Cartons turn a corner from one belt onto a cross belt and gather there in a row, ready for a robot. This guide is the fence along the front of corner and belt. Distances in mm along it, from midway between the belt's two posts; the corner lies on the minus side.

- Posts at ±480, and a corner plate with holes at −726 and −1,126. All have 6.6 holes, 25 above the belt, and their inner faces lie in one plane.
- The corner reaches to −1,176. Cartons must slide past without meeting a joint.
- A stop bar ends against the guide at +480; its M6 thread is 12 below the post's hole, in line with a second 6.6 hole in the post.
- A 5 kg carton runs into the guide in the corner at 0.4 m/s.
- Leave 5 above the belt.
- 20 a year.

A joint would catch cartons, so one bar covers corner and belt. It is 1,761 mm of aluminium flat bar, 40 x 15 mm, from −1,176 to +585.

The carton brings 0.4 J. If it were rigid and struck midway between the corner's two screws, 400 mm apart, the bar would give 1.2 mm at about 680 N and see 45 MPa. That is far below the alloy's yield, and 15 mm also gives the M6 threads a good length.

Four threaded holes lie on the centre line, so the screws enter from outside. At +480 a plain 6.6 mm hole, 12 mm lower, lets a long screw pass through post and guide into the stop bar. With its centre 25 mm up, the 40 mm bar leaves the 5 mm over the belt.

The model, in CadQuery:

```python
"""Front guide. It runs on across the corner, where the last carton of a row stands.

X runs along it from midway between the posts, and Y is up: y = 0 is 25 above the belt. The face against the posts is z = 0.
"""

import cadquery as cq

CLEAR = {3: 3.4, 4: 4.5, 5: 5.5, 6: 6.6, 8: 9, 10: 11, 12: 13.5, 16: 17.5, 20: 22}
CONVEYOR_Y = -860
CROSS_BELT_Y = 66
GUIDE_BAR = (1170, 15, 40)
GUIDE_SCREWS = 960
STOP_TIE = -12
CORNER_LENGTH = 500
CORNER_GUIDE_SCREWS = (-200, 200)

(long, t, high), corner = GUIDE_BAR, CONVEYOR_Y - CROSS_BELT_Y
x0, x1 = corner - CORNER_LENGTH / 2, long / 2

bar = (
    cq.Workplane("XY")
    .moveTo((x0 + x1) / 2, 0)
    .rect(x1 - x0, high)
    .extrude(-t)
    .pushPoints([(-GUIDE_SCREWS / 2, 0), (GUIDE_SCREWS / 2, 0), *[(corner + y, 0) for y in CORNER_GUIDE_SCREWS]])
    .hole(6)
    .pushPoints([(GUIDE_SCREWS / 2, STOP_TIE)])
    .hole(CLEAR[6])
)

result = bar
```
